We need the upper jaw of a clamp that holds an auger carrier on a vehicle's cargo rack: 6,000 a year. The lower jaw, another 6,000, has the same outline and holes, and there is money for only one set of tooling between them.

Datum: the swivel axis and the face on the rack. A threaded stud of 7.94 mm points up on the axis; its head, 19 mm across and 2 mm thick, is underneath, projection welded to this jaw so that the lock nut cannot turn it. Nothing may stand below the rack face. The carrier's round foot, 62 mm across, turns above. Its heel sweeps a radius of 35 mm at the height of the bolt heads.

Four 6.35 mm bolts, heads 11.1 mm across flats, pull 1200 N each. They must stand close beside rack tubes of 16 to 32 mm, at various spacings. The stud's nut pulls 9.4 kN. Mud, salt and frost. Keep it light.

Two jaws from one tool mean a flat blank, so I pierce and blank S355 strip, then tumble and powder coat it. Only this jaw gets more work, between tumbling and coating: the stud's weld, on bare steel, and before it a counterbore 20 mm wide and 2.2 mm deep, which sinks the stud's head 0.2 mm inside the rack face and leaves a 2.8 mm floor to take the nut's pull.

Hole columns at 80, 112 and 143 mm let the bolts stand near tubes at different spacings. The innermost holes are 43 mm from the axis, so their bolt heads clear the sweeping heel. Holes of 8.5 mm leave room for the coat and for some misalignment. Two 10 mm holes lie on the centre line.

Two bolts in the middle holes, with a 32 mm tube close outside them, bend the 33 mm left between the holes with 2400 N × 19.2 mm. That is 335 MPa in 5 mm plate, just below the yield of 355, but 520 in 4 mm. Bolts further from the tubes can bend even 5 mm plate past yield, so the jaws are shifted until holes stand close beside both tubes. Some spacings allow no such shift: with 32 mm tubes 160 mm apart, the nearest free holes are 24 mm from the tubes' centres, which gives 420 MPa. There the jaws must lie along one tube, with the bolts in the middle holes on both sides of it: 2400 N × 19.2 mm then bends the 125 mm left between the recess and the 10 mm holes, with 88 MPa. The plate is 165 x 60 mm, with a 74 mm bulge so that the foot never overhangs.

The model, in CadQuery:

```python
"""Top plate."""

import cadquery as cq

T = 5  # the edges are drawn square, without the roll that the die gives them
PLATE_LENGTH, PLATE_WIDTH, PLATE_CORNER = 165, 60, 5
BULGE_D, BULGE_BLEND = 74, 3
HOLE_D, MID_HOLE_D = 8.5, 10
RECESS_D, RECESS_DEPTH = 20, 2.2  # takes the stud's head, so that the top plate lies flat on the rack
INNER_HOLES, MIDDLE_HOLES, OUTER_HOLES = (80, 32), (112, 38), (143, 32)  # spans along and across


def make_plate():
    """One blank serves above and below the rack."""
    plate = (
        cq.Workplane("XY")
        .rect(PLATE_LENGTH, PLATE_WIDTH)
        .extrude(T)
        .edges("|Z")
        .fillet(PLATE_CORNER)
        .union(cq.Workplane("XY").circle(BULGE_D / 2).extrude(T))
        .edges("|Z")
        .filter(lambda e: abs(e.Center().x) < BULGE_D / 2)
        .fillet(BULGE_BLEND)
    )
    for spans in (INNER_HOLES, MIDDLE_HOLES, OUTER_HOLES):
        plate = plate.faces(">Z").workplane(origin=(0, 0, 0)).rarray(*spans, 2, 2).hole(HOLE_D)
    return (
        plate.faces(">Z")
        .workplane(origin=(0, 0, 0))
        .rarray(*MIDDLE_HOLES, 2, 1)
        .hole(MID_HOLE_D)
        .faces(">Z")
        .workplane(origin=(0, 0, 0))
        .hole(HOLE_D)
    )


recess = cq.Workplane("XY").circle(RECESS_D / 2).extrude(RECESS_DEPTH)

result = make_plate().cut(recess)
```
